Between two facing check spools floats a small piston: air in either line drives it away, and it must then push the far spool open by 1.2 mm. It works in a 14 mm bore, 14 mm long, which is smooth from 2.9 to 9.8 mm above its lower end; air holes lie outside that stretch. Each end wall is 2 mm thick with a 4 mm hole, and the spools' noses rest level with the outer faces of these walls. A spool is held shut by up to 21 N of trapped air and 1 N of spring, and 4 bar must be enough to lift it. The highest pressure is 7 bar, the air is oiled, and air must still flow through the holes while the part pushes. 300 a year.

At 4 bar the 14 mm bore gives 154 × 0.4 = 62 N, against 22 N from the spool. The rest has to cover O-ring drag, so I keep that low: a 1.5 mm O-ring in a groove 11.4 mm across is squeezed by only 13%. The drag still needs a test.

The land is 13.9 mm across and 5 mm long. From mid-bore it moves 1.4 mm each way, and the O-ring stays on the smooth stretch.

A pin on each side reaches through the end wall. The pins are 2 mm thick, which leaves a ring-shaped passage of about 9 mm² in the 4 mm hole. At 7 bar they carry 108 N, or 34 MPa. The overall length of 17.6 mm leaves 0.2 mm before each spool when the pilot is centred, so both can shut.

It is turned from stainless 303: land, groove and one pin on the bar, the other pin in a collet.

The model, in build123d:

```python
"""Valve pilot. z = 0 is its middle, 7 mm above the bore's lower end when the pilot is centred."""

from build123d import *

FINE_EDGE = 0.2
LOOSE = 0.1
GLAND = {1.5: (1.2, 2), 1.78: (1.4, 2.4), 2: (1.6, 2.7), 3: (2.5, 4)}   # O-ring cord: depth and width of its groove
SEAT_T = 2
PILOT_D = 14
PILOT_ROOM = 14
PILOT_GAP = 0.2
PILOT_T, PILOT_PIN_D, PILOT_LENGTH, PILOT_GROOVE_D = 5, 2, PILOT_ROOM + 2 * (SEAT_T - PILOT_GAP), 11.4   # a light squeeze, for low drag


def section(points, plane=Plane.XZ):
    with BuildSketch(plane) as sketch:
        Polygon(*points, align=None)
    return sketch.sketch


def turned(outside, inside=()):
    """Revolves an outside and a bore, both as (radius, height) from bottom to top."""
    inside = inside or [(0, outside[0][1]), (0, outside[-1][1])]
    revolve(section([*outside, *reversed(inside)]), Axis.Z)


def groove(face_d, root_d, z, width):
    z0, z1 = z - width / 2, z + width / 2
    revolve(section([(face_d / 2, z0), (root_d / 2, z0), (root_d / 2, z1), (face_d / 2, z1)]), Axis.Z, mode=Mode.SUBTRACT)


PILOT_R = (PILOT_D - LOOSE) / 2
PILOT_HALF = [(PILOT_R, PILOT_T / 2 - FINE_EDGE), (PILOT_R - FINE_EDGE, PILOT_T / 2), (PILOT_PIN_D / 2, PILOT_T / 2),
              (PILOT_PIN_D / 2, PILOT_LENGTH / 2 - FINE_EDGE), (PILOT_PIN_D / 2 - FINE_EDGE, PILOT_LENGTH / 2)]
PILOT_OUTSIDE = [(r, -z) for r, z in reversed(PILOT_HALF)] + PILOT_HALF
PILOT_GLAND = (PILOT_D, PILOT_GROOVE_D, 0, GLAND[1.5][1])

with BuildPart() as pilot:
    turned(PILOT_OUTSIDE)
    groove(*PILOT_GLAND)

result = pilot.part
```
